Design the output piece of a window motor: it takes torque from a rubber damper and turns the regulator's cable drum. Heights are from the top of the fixed collar that it rests on (radius up to 7 mm).

- Axle: fixed steel, 8 mm. Snap ring, 10.2 mm across, with its underside at 18.6.
- O-ring 8 × 2 on the axle, resting on a 10.8 mm step at 1.3.
- Damper: −9 to −1, outer radius 23.2, four slots 7.8 mm wide, open outward from radius 12. The wheel's web lies at −9 and its vanes end at −0.7.
- Cover: underside at 3.1 inside radius 23.3; neck bore 24.8 mm.
- Seal lip: touches at 6.3 to 7.1, made for a 22.8 mm running face.
- Drum: ISO 4156 spline, 23 × 0.75, 30°, from 8.8 up, 5.5 engaged.
- Loads: 10 N m either way; 400 N sideways at 11.6.
- 200,000 a year, −40 to 80 °C, greased.

Everything here turns about one axle, so claws, disc, seal land and spline are a single acetal moulding that also serves as its own bearing. The 400 N presses on the 8 mm axle over 14.3 mm of bore: 3.5 MPa.

Four claws, 8 mm thick, sit slightly tight in the 7.8 mm slots. At a mean radius of 16.8 mm each takes 10,000 / (4 × 16.8) = 149 N. They are filleted into the 2.6 mm disc and cored from above to 2 mm walls. An annular hollow under the hub does the same for the seal land, so that thick sections do not sink where the lip runs.

The gland is 11.4 mm across and squeezes the O-ring from 2 to 1.7 mm. A flared mouth leads the ring in. Above the full-depth teeth, a 3.5 mm cone guides the drum on. The top ends at 18.3, which leaves 0.3 mm under the snap ring.

The part in FreeCAD (millimetres):

```python
"""Driver. Claws, disc, seal land and pinion in one, with a cone that leads into the drum; z = 0 rests on the housing's collar."""

import FreeCAD as App
import Part
from FreeCAD import Vector
from math import acos, cos, degrees, pi, radians, sin, tan

DRAFT = 0.6
PLAY = 0.1
WALL = 2
COLLAR_D = 14
COLLAR_TOP = 23.2
VANES = 4
DISC_R = 22.6
DISC_T = 2.6
CLAW_T, CLAW_L, CLAW_R, CLAW_CORNER, CLAW_FILLET = 8, 8, (12.6, 21), 1.5, 1
LINK_R = 12
LAND_D, LAND_TOP, SPLINE_L, PINION_TOP = 22.8, 32, 5.5, 41.5
SPLINE_M, SPLINE_TEETH, SPLINE_PLAY = 0.75, 23, 0.08  # ISO 4156 spline 23z x 0.75m x 30P for the cable drum
GLAND_D = 11.4
GLAND_DEPTH = 4
GLAND_LEAD = (0.45, 1.3)
AXLE_D = 8
RING_D = 10.2

Z = Vector(0, 0, 1)


def polar(r, angle):
    return Vector(r * cos(radians(angle)), r * sin(radians(angle)), 0)


def turned(*points):
    """An outline of (radius, height), revolved about z."""
    outline = Part.makePolygon([Vector(r, 0, z) for r, z in points + points[:1]])
    return Part.Face(outline).revolve(Vector(0, 0, 0), Z, 360)


def involute(pitch_r, teeth, pressure, root_r, tip_r, thinned):
    """The outline of a toothed wheel, with a tooth on +x and rounded roots."""
    foot = root_r + (tip_r - root_r) / 9

    def half(r):
        a, b = radians(pressure), acos(pitch_r * cos(radians(pressure)) / r)
        return degrees(pi / teeth / 2 - thinned / pitch_r / 2 + tan(a) - a - tan(b) + b)

    outline = []
    for at in (360 * k / teeth for k in range(teeth)):
        rise, fall = ([polar(r, at + side * half(r)) for r in (foot, pitch_r, tip_r)] for side in (-1, 1))
        outline += [
            Part.Arc(*rise).toShape(),
            Part.LineSegment(rise[2], fall[2]).toShape(),
            Part.Arc(fall[2], fall[1], fall[0]).toShape(),
            Part.Arc(fall[0], polar(root_r, at + 180 / teeth), polar(foot, at + 360 / teeth - half(foot))).toShape(),
        ]
    return Part.Wire(outline)


def tapered(length, width, depth):
    """A block centred on z, from z = 0 down, narrowed by the draft."""
    x, y, inset = length / 2, width / 2, depth * tan(radians(DRAFT))
    block = Part.makeWedge(-x, 0, -y, inset - y, inset - x, x, depth, y, y - inset, x - inset)
    return block.rotated(Vector(0, 0, 0), Vector(1, 0, 0), -90)


def claw():
    """A box under the driver's disc, along +x."""
    length = CLAW_R[1] - CLAW_R[0]
    x, y = length / 2 - CLAW_CORNER, CLAW_T / 2 - CLAW_CORNER
    low_r = CLAW_CORNER - CLAW_L * tan(radians(DRAFT))
    squares, rounds = [], []
    for k, (cx, cy) in enumerate(((x, y), (-x, y), (-x, -y), (x, -y))):
        corner = App.Placement(Vector(cx, cy, -CLAW_L), App.Rotation(Z, 90 * k))
        square = Part.makeBox(2 * CLAW_CORNER, 2 * CLAW_CORNER, CLAW_L)
        quarter = Part.makeCone(low_r, CLAW_CORNER, CLAW_L, Vector(0, 0, 0), Z, 90)
        square.Placement = corner
        quarter.Placement = corner
        squares.append(square)
        rounds.append(quarter)
    block = tapered(length, CLAW_T, CLAW_L).cut(squares).fuse(rounds).removeSplitter()
    edges = [e for e in block.Edges if abs(e.CenterOfMass.z + CLAW_L) < 0.01]
    return block.makeFillet(CLAW_FILLET, edges).translated(Vector(sum(CLAW_R) / 2, 0, 0))


def around(part):
    """A copy of the part for each vane."""
    return [part.rotated(Vector(0, 0, 0), Z, (180 + 360 * k) / VANES) for k in range(VANES)]


land, top = LAND_TOP - COLLAR_TOP, PINION_TOP - COLLAR_TOP
bore, gland = AXLE_D / 2 + PLAY, GLAND_D / 2
sleeve, hollow = COLLAR_D / 2 + 0.4, LAND_D / 2 - DISC_T
pitch_r = SPLINE_M * SPLINE_TEETH / 2
root_r, tip_r = pitch_r - 0.75 * SPLINE_M, pitch_r + SPLINE_M / 2

pinion = (
    Part.Face(involute(pitch_r, SPLINE_TEETH, 30, root_r, tip_r, SPLINE_PLAY))
    .extrude(Vector(0, 0, top - land))
    .translated(Vector(0, 0, land))
    .common(turned((bore, land), (tip_r + 0.5, land), (tip_r + 0.5, land + SPLINE_L), (RING_D / 2 + 0.7, top), (bore, top)))
)
body = turned(
    (bore, land), (bore, GLAND_DEPTH), (gland, GLAND_DEPTH), (gland, GLAND_LEAD[1]), (gland + GLAND_LEAD[0], 0), (sleeve, 0), (sleeve + 0.1, land - DISC_T),
    (hollow - 0.1, land - DISC_T), (hollow, 0), (DISC_R, 0), (DISC_R, DISC_T),
    (LAND_D / 2 + 0.03, DISC_T), (LAND_D / 2 - 0.03, land - 0.6), (LAND_D / 2 - 0.5, land),
)
driver = body.multiFuse([pinion] + around(claw())).removeSplitter()
edges = [e for e in driver.Edges if abs(e.CenterOfMass.z) < 0.01 and e.CenterOfMass.Length > LINK_R]
driver = driver.makeFillet(CLAW_FILLET, edges)

# each claw is cored from above
core = tapered(
    CLAW_R[1] - CLAW_R[0] - 2 * WALL, CLAW_T - 2 * WALL, CLAW_L + DISC_T - WALL
).translated(Vector(sum(CLAW_R) / 2, 0, DISC_T))
result = driver.cut(around(core))
Part.show(result)
```
